People lift this 3.05 kg robot by its head, and one bracket links head and neck. Axes start at the table: x from the middle, y toward the back. The neck's flat top is at z = 178 and ends at y = 27, with M3 screws at (±21.5, 6) and a cable passage 26 mm wide between them. The head's two shells clamp the bracket from front and back with four 2.9 mm screws along y, at x = ±28 and z = 201 and 255; the front shell's posts end at y = 44. A loudspeaker hangs behind, its rear at y = 49 on the axis z = 228, and its leads must reach it from the front. The hand's lift acts near y = 8. Inside the head there is room for 100 mm of width and up to z = 270. Yearly quantity: 20,000.

Floor and rear wall at right angles, with only holes to add: that is one strip of sheet with one bend. Galvanised steel of 1.5 mm is blanked with all its holes in a compound die, then bent to an inside radius of 1.5.

The bracket is 70 mm wide. Its floor runs from y = -16 back to the bend and lies on the neck as far as y = 27, with two 3.4 mm holes and a 26 mm opening for the cables. The upright stands with its front face at y = 44 and ends at z = 262, 7 mm above the upper screws.

A 44 mm window in the upright passes the loudspeaker's leads and takes out weight. It is also the weakest place. Lifting puts 30 N × 36.75 mm = 1,100 N mm into the upright, growing from nothing at the upper screws to the full value at the lower ones. Across the window that makes 66 MPa at worst, about half of what this steel bears before it yields. Free corners are rounded 3 mm.

CAD program (build123d, mm):

```python
"""Head bracket."""

import math
from build123d import *

LEAST_DRAFT = 0.6
CLEAR = 3.4  # M3 and 2.9 screws pass
SHEET, BEND, SHEET_CORNER = 1.5, 1.5, 3  # the bracket's thickness, inside radius and corners
SHELF_WINDOW = (26, 50)
HEAD_Z = 228
NECK_Y = 6
NECK_TOP = 178
NECK_SCREW = 21.5
BRACKET_Y, BRACKET_TOP, BRACKET_HALF = (-16, 44), 262, 35
HEAD_SCREWS = [(x, HEAD_Z + z) for x in (-28, 28) for z in (-27, 27)]


def polygon(*points):
    return Face(Wire.make_polygon(points))


def turned(*points):
    """A section (radius, z), revolved about z."""
    return Solid.revolve(polygon(*[(r, 0, z) for r, z in points]), 360, Axis.Z)


def peg(d, z0, z1, slope=LEAST_DRAFT):
    """A boss or core pin of diameter d at its tip z1, thicker by its draft at its root z0."""
    return turned((0, z0), (d / 2 + abs(z1 - z0) * math.tan(math.radians(slope)), z0), (d / 2, z1), (0, z1))


def rod(d, z0, z1):
    return peg(d, z0, z1, 0)


def strip(points, x0, x1):
    """Sheet bent along a line of (y, z) corners of its middle, from x0 to x1."""
    with BuildPart() as part:
        with BuildSketch(Plane.YZ.offset(x0)):
            with BuildLine():
                FilletPolyline(*points, radius=BEND + SHEET / 2)
            trace(line_width=SHEET)
        extrude(amount=x1 - x0)
    return part.part


BRACKET_LINE = [(BRACKET_Y[0], NECK_TOP + SHEET / 2), (BRACKET_Y[1] + SHEET / 2, NECK_TOP + SHEET / 2), (BRACKET_Y[1] + SHEET / 2, BRACKET_TOP)]
BRACKET_WINDOW = 44

with BuildPart() as bracket:
    add(strip(BRACKET_LINE, -BRACKET_HALF, BRACKET_HALF))
    fillet((bracket.edges().group_by(Axis.Y)[0] + bracket.edges().group_by(Axis.Z)[-1]).filter_by(Axis.X, reverse=True), SHEET_CORNER)
    for x, d in ((-NECK_SCREW, CLEAR), (0, SHELF_WINDOW[0]), (NECK_SCREW, CLEAR)):
        add(Pos(x, NECK_Y) * rod(d, NECK_TOP, NECK_TOP + SHEET), mode=Mode.SUBTRACT)
    with BuildSketch(Plane.XZ.offset(-BRACKET_Y[1])):
        with Locations(*HEAD_SCREWS):
            Circle(CLEAR / 2)
        with Locations((0, HEAD_Z)):
            Circle(BRACKET_WINDOW / 2)
    extrude(amount=-SHEET, mode=Mode.SUBTRACT)

result = bracket.part
```
